On the back of a robot arm's elbow joint, a power lead crosses a flat aluminium cover and must be held so that tugs don't reach its soldered end. The lead is two silicone cores side by side, 1.6 mm thick and about 3.2 mm wide. The cover is 2 mm thick and has two M2 through threads 16 mm apart, with the lead passing midway between them. A circuit board lies 2.3 mm behind the cover, so screws should not come through. Other leads swing past, so nothing should stand up to catch them. 100 a year.

A soft lead needs light, even pressure, and 100 small bars a year don't justify a mould. I print the clamp in PA12 powder.

It is a bar with round ends, 22.2 x 6.2 x 4 mm. Under its middle a gap 11.4 mm wide and 1.3 mm deep squeezes the 1.6 mm lead by 0.3 mm. The gap's upper corners are rounded by 1 mm. Above it, 2.7 mm of nylon is left to bridge the span.

The ends stand solid on the cover, so tightening the screws cannot crush the lead any further. Their 2.4 mm holes are countersunk to 4.6 mm, which brings the heads flush and leaves 0.8 mm of nylon on each side. With a height of 4 mm, an M2 x 6 countersunk screw fills the 2 mm thread and ends level with the cover's inside.

The model, in CadQuery:

```python
"""Rear clamp."""

import cadquery as cq

SUNK_HEAD = {2: (4.48, 1.3), 2.5: (5.6, 1.5), 3: (6.72, 2)}  # ISO 10642: across, key
CLAMP_PITCH = 16
CLAMP_W = 5
CLAMP_H = 4
REAR_GAP = 1.3


def bridge(pitch, gap, width=CLAMP_W):
    """A bar with a screw hole at each end, over a gap for the leads."""
    half = pitch / 2 - 2.3
    leads = (
        cq.Workplane("XY")
        .box(2 * half, 2 * width, gap, centered=(True, True, False))
        .edges("|Y and >Z")
        .fillet(1)
    )
    return (
        cq.Workplane("XY")
        .slot2D(pitch + width, width)
        .extrude(CLAMP_H)
        .cut(leads)
        .faces(">Z")
        .workplane(origin=(0, 0, CLAMP_H))
        .pushPoints([(-pitch / 2, 0), (pitch / 2, 0)])
        .cskHole(2.4, SUNK_HEAD[2][0] + 0.1, 90)
    )


result = bridge(CLAMP_PITCH, REAR_GAP, CLAMP_W + 1.2)
```
